This cover closes one end of an instrument 150 mm wide and 138 tall, and lets in its cooling air, 8 m³/h at under 1 m/s. Take x inward from the outer end face, y from the middle and z from the underside of the base, which is 6.5 thick. Two side panels have faces set back 0.8 mm from x 24.5 towards the end, with M3 threads at x 18, z 18 and 125. Their tops are at z 137.2, and a flat lid begins at x 24.5, flush at z 138. Screws with 7 mm heads stand on the base's corners, 3.2 mm in from both edges, and must be reached from above with the cover on. Two 5 mm lamps inside, at y 30 and 55, z 72, must be visible. The frame is earthed through its joints. Make 200 a year.

One piece of 0.8 mm steel fills the set-back in the panels. Laser cutting and a press brake need no dedicated tool at 200 a year, and nickel plating keeps the joints conductive.

Four upright bends form 12 mm bevels at the corners. Each bevel passes 3.96 mm from the base screw's axis, so a 7 mm head clears it by 0.46. A fifth bend folds the top in between the sides, with a 0.25 mm gap and a relief notch at each end of the fold.

Seventeen upright slots, 3.2 wide at 6.35 pitch, open about 3,500 mm². At 8 m³/h the air enters at 0.63 m/s. Ten slots rise to z 88. The seven on the lamps' side stop at 62.7, below two windows of 8 x 3.2 mm. The flanges reach 24.3 mm, leaving a 0.2 mm seam.

The model, in CadQuery:

```python
"""Vent cover."""

import math
import cadquery as cq

SIDES = (-1, 1)
CLEAR = {2: 2.2, 2.5: 2.7, 3: 3.4, 4: 4.5}
LENGTH, DEPTH, HEIGHT, BEVEL = 275, 150, 138, 12
SHEET, BEND_R = 0.8, 0.8
WALL_TOP = HEIGHT - SHEET
BASE_T = 6.5
PANEL_FACE = 226
SEAM = 0.2
END_SCREW_X, END_SCREW_Z = 119.5, (18, 125)
END_REACH = (LENGTH - PANEL_FACE) / 2 - SEAM
END_FOLD_W, END_GAP = 124.5, 0.25  # an end cover's top is folded in between its sides
END_RELIEF = 2.2  # a notch at each end of that fold
VENT_W, VENT_PITCH, VENTS, LONG_VENTS = 3.2, 6.35, 17, 10
VENT_FOOT, VENT_TOPS = 11.7, (88, 62.7)
LAMP_Y, LAMP_Z, LAMP_WINDOW = (30, 55), 72, 8


def corners(body, *points):
    """The body's upright edges at these points."""
    return body.edges("|Z").filter(
        lambda e: any(math.dist((e.Center().x, e.Center().y), p) < 0.01 for p in points)
    )


def end_cover_blank():
    """The outer face lies on x = 0 and looks toward +x."""
    reach, y, lean = END_REACH, DEPTH / 2, SHEET * math.tan(math.radians(22.5))
    outer = [(-reach, -y), (-BEVEL, -y), (0, BEVEL - y), (0, y - BEVEL), (-BEVEL, y), (-reach, y)]
    half = [(-reach, y - SHEET), (-BEVEL - lean, y - SHEET), (-SHEET, y - BEVEL - lean)]
    inner = half + [(u, -v) for u, v in half[::-1]]
    fold, side = BEND_R + SHEET, y - SHEET - END_GAP
    slant = y - BEVEL - (SHEET + END_GAP) * math.sqrt(2)
    top = [
        (-fold, END_FOLD_W / 2),
        (-fold - SHEET, END_FOLD_W / 2),
        (-fold - SHEET, slant + fold + SHEET),
        (slant - side, side),
        (-reach, side),
    ]

    cover = (
        cq.Workplane("XY", origin=(0, 0, BASE_T + SEAM))
        .polyline(outer + inner)
        .close()
        .extrude(HEIGHT - BASE_T - SEAM)
    )
    cover = corners(cover, *outer[1:5]).fillet(fold)
    cover = corners(cover, *inner[1:5]).fillet(BEND_R)
    cover = cover.cut(
        cq.Workplane("XY")
        .box(fold, END_FOLD_W, fold)
        .translate((-fold / 2, 0, HEIGHT - fold / 2))
    )

    # bend reliefs
    reliefs = (
        cq.Workplane("YZ")
        .pushPoints([(s * (END_FOLD_W + SHEET) / 2, HEIGHT) for s in SIDES])
        .slot2D(2 * END_RELIEF, SHEET, 90)
        .extrude(-2 * fold)
    )
    cover = cover.cut(reliefs)

    # the fold
    x, z, diagonal = -fold, HEIGHT - fold, math.sqrt(0.5)
    bend = (
        cq.Workplane("XZ")
        .moveTo(x + fold, z)
        .threePointArc((x + fold * diagonal, z + fold * diagonal), (x, z + fold))
        .lineTo(x, z + BEND_R)
        .threePointArc((x + BEND_R * diagonal, z + BEND_R * diagonal), (x + BEND_R, z))
        .close()
        .extrude(END_FOLD_W / 2, both=True)
    )

    # the top, flush with the top cover
    lid = (
        cq.Workplane("XY", origin=(0, 0, WALL_TOP))
        .polyline(top + [(u, -v) for u, v in top[::-1]])
        .close()
        .extrude(SHEET)
    )
    cover = cover.union(bend).union(lid)

    screws = (
        cq.Workplane("XZ")
        .pushPoints([(END_SCREW_X - LENGTH / 2, z) for z in END_SCREW_Z])
        .circle(CLEAR[3] / 2)
        .extrude(y, both=True)
    )
    return cover.cut(screws)


cover = end_cover_blank()
for tops, ks in zip(VENT_TOPS, (range(LONG_VENTS), range(LONG_VENTS, VENTS))):
    vents = (
        cq.Workplane("YZ")
        .pushPoints([((k - (VENTS - 1) / 2) * VENT_PITCH, (VENT_FOOT + tops) / 2) for k in ks])
        .slot2D(tops - VENT_FOOT, VENT_W, 90)
        .extrude(-SHEET)
    )
    cover = cover.cut(vents)

lamps = (
    cq.Workplane("YZ")
    .pushPoints([(y, LAMP_Z) for y in LAMP_Y])
    .slot2D(LAMP_WINDOW, VENT_W)
    .extrude(-SHEET)
)
result = cover.cut(lamps)
```
